- Foot of a robot arm: it stands on a flat stand and carries the arm's first joint.
- Datum: centre of the underside, z up. The cable enters at 180°.
- Stand: four M8 bolts on a 132 mm circle at 45°, 135°, 225° and 315°; two 8 mm pins on the same circle at 90° and 270°. The top is 180 mm round.
- Joint: sits at z = 32, 117 mm across. Spigot 86 mm, 4 long. Twelve M4 screws on a 102 mm circle, every 30° from 0°, reach 8 mm in. A 3 mm dowel, 2.5 proud, stands at radius 47.5, 53°.
- Cable socket: M15 x 1, 10 mm of thread, 18 mm flange, axis at z = 10. Its wires rise through the middle; an M4 screw takes the earth lead.
- Load: 217 N m, tilting or twisting.
- Indoors, in view. 600 a year.

Nearly everything here is round, so I turn it from 6061-T6 and mill the rest; polished chrome plating suits a piece in view. The foot is 150 mm across and 19 mm thick. That thickness just takes the socket's 18 mm flange, on a flat milled 1 mm into the rim. Above it, a 117 mm neck continues the joint's outline.

The bolts stand only 7.5 mm from the neck, so their heads and small washers sit in pockets 15.5 mm wide, open to the outside and 5 deep. That leaves 14 mm under each head. Tilting at 217 N m straight away from one bolt loads it with 217 / 0.132 = 1.6 kN.

One pin gets a round hole and the other a radial slot, so a small error in their distance doesn't jam the foot. The joint's dowel also enters a radial slot, because the 86 mm bore does the centring. That bore runs down to a 4.5 mm floor and gives the wires room to turn upward.

The part in CadQuery (millimetres):

```python
"""Base."""

import math
import cadquery as cq

SHOULDER_HEIGHT = 96
LEAD_IN = 0.5
DOWEL = 3  # ISO 2338
SLOT_LENGTH, SLOT_WIDTH, SLOT_DEPTH, SLOT_LEAD_IN = 5, DOWEL + 0.06, 4, 0.3  # the radial slot that a dowel enters
SLOT_OUT = 0.5  # its middle lies so far outside the dowel, away from the pilot bore
PITCH = {4: 0.7}
CLEAR = {8: 9}

SHOULDER_D = 117  # housing
SHOULDER_AXIS = 64  # output face to branch axis
SHOULDER_PILOT = 86  # bore of the branch
SHOULDER_FLANGE = 8  # thickness of the branch flange
SHOULDER_LINK_CIRCLE = 97
SHOULDER_COUNT = 12  # screws at each face
SHOULDER_SCREW = 4
SHOULDER_CIRCLE = 102  # output screws and cap screws
SHOULDER_CLOCK = 15  # first output screw on the next link
SHOULDER_STEP = 360 / SHOULDER_COUNT

BASE_D, BASE_PLATE = 150, 19
BASE_HEIGHT = SHOULDER_HEIGHT - SHOULDER_AXIS
BASE_FLOOR = 4.5
BASE_CLOCK = 45  # of J1's screw circle
FOOT_CIRCLE, FOOT_BOLT, FOOT_ANGLE, FOOT_COUNT = 132, 8, 45, 4
FOOT_POCKET, FOOT_POCKET_DEPTH = 15.5, 5  # for ISO 7092 washers
FOOT_PIN, FOOT_PIN_DEPTH, FOOT_PIN_SLOT = 8, 9, 11
INLET_Z, INLET_THREAD, INLET_PITCH, INLET_THREAD_LENGTH = 10, 15, 1, 10  # M15 x 1, of a size 2 push-pull socket
INLET_ROOM, INLET_WAY = 19, 10  # depth of the tap drill, and the wire way behind it
INLET_X = 1 - BASE_D / 2  # the flat under the socket
EARTH_AT, EARTH_SCREW = (0, 26), 4
TOP = (0, 0, BASE_HEIGHT)


def polar(r, angle, z=0):
    return cq.Vector(r * math.cos(math.radians(angle)), r * math.sin(math.radians(angle)), z)


# plate and neck, with the pilot bore
base = (
    cq.Workplane("XY")
    .circle(BASE_D / 2)
    .extrude(BASE_PLATE)
    .edges("%CIRCLE")
    .chamfer(1)
    .union(cq.Workplane("XY").circle(SHOULDER_D / 2).extrude(BASE_HEIGHT))
    .faces(">Z")
    .workplane(origin=TOP)
    .hole(SHOULDER_PILOT, BASE_HEIGHT - BASE_FLOOR)
    .faces(">Z")
    .edges()
    .chamfer(LEAD_IN)
)

# the dowel slot clocks the link and leaves the centring to the pilot
slot_angle = BASE_CLOCK + SHOULDER_STEP / 4 + 0.5
slot_middle = polar(SHOULDER_LINK_CIRCLE / 2 - 1 + SLOT_OUT, slot_angle, BASE_HEIGHT)
base = (
    base.cut(
        cq.Workplane("XY", origin=slot_middle.toTuple())
        .slot2D(SLOT_LENGTH, SLOT_WIDTH, slot_angle)
        .extrude(-SLOT_DEPTH)
    )
    .faces(">Z")
    .edges()
    .filter(lambda e: (e.Center() - slot_middle).Length < SLOT_LENGTH / 2)
    .chamfer(SLOT_LEAD_IN)
)

# tapped holes, drilled three pitches deeper
thread_depth, pitch = SHOULDER_FLANGE + 2, PITCH[SHOULDER_SCREW]
for d, depth in ((SHOULDER_SCREW, thread_depth), (SHOULDER_SCREW - pitch, thread_depth + 3 * pitch)):
    base = (
        base.faces(">Z")
        .workplane(origin=TOP)
        .polarArray(SHOULDER_CIRCLE / 2, BASE_CLOCK + SHOULDER_CLOCK, 360, SHOULDER_COUNT)
        .hole(d, depth)
    )

base = base.faces(">Z").workplane(origin=TOP).pushPoints([EARTH_AT]).hole(EARTH_SCREW)

# four M8 bolts to the stand, their heads and washers in open pockets
base = (
    base.cut(
        cq.Workplane("XY", origin=(0, 0, BASE_PLATE - FOOT_POCKET_DEPTH))
        .polarArray((FOOT_CIRCLE + FOOT_POCKET) / 2, FOOT_ANGLE, 360, FOOT_COUNT)
        .slot2D(2 * FOOT_POCKET, FOOT_POCKET)
        .extrude(BASE_HEIGHT)
    )
    .faces(">Z")
    .workplane(origin=TOP)
    .polarArray(FOOT_CIRCLE / 2, FOOT_ANGLE, 360, FOOT_COUNT)
    .hole(CLEAR[FOOT_BOLT])
)

# the stand's two pins, one in a hole and one in a slot
base = base.cut(
    cq.Workplane("XY", origin=(0, -FOOT_CIRCLE / 2, 0)).circle(FOOT_PIN / 2).extrude(FOOT_PIN_DEPTH)
).cut(
    cq.Workplane("XY", origin=(0, FOOT_CIRCLE / 2, 0)).slot2D(FOOT_PIN_SLOT, FOOT_PIN, 90).extrude(FOOT_PIN_DEPTH)
)

# seat, thread and wire way of the socket
inlet = cq.Workplane("YZ", origin=(INLET_X, 0, INLET_Z))
base = (
    base.cut(inlet.rect(BASE_D, 2 * BASE_HEIGHT).extrude(-5))
    .cut(inlet.circle(INLET_THREAD / 2).extrude(INLET_THREAD_LENGTH + 2))
    .cut(inlet.circle((INLET_THREAD - INLET_PITCH) / 2).extrude(INLET_ROOM))
    .cut(inlet.circle(INLET_WAY / 2).extrude(BASE_D / 4))
)

result = base
```
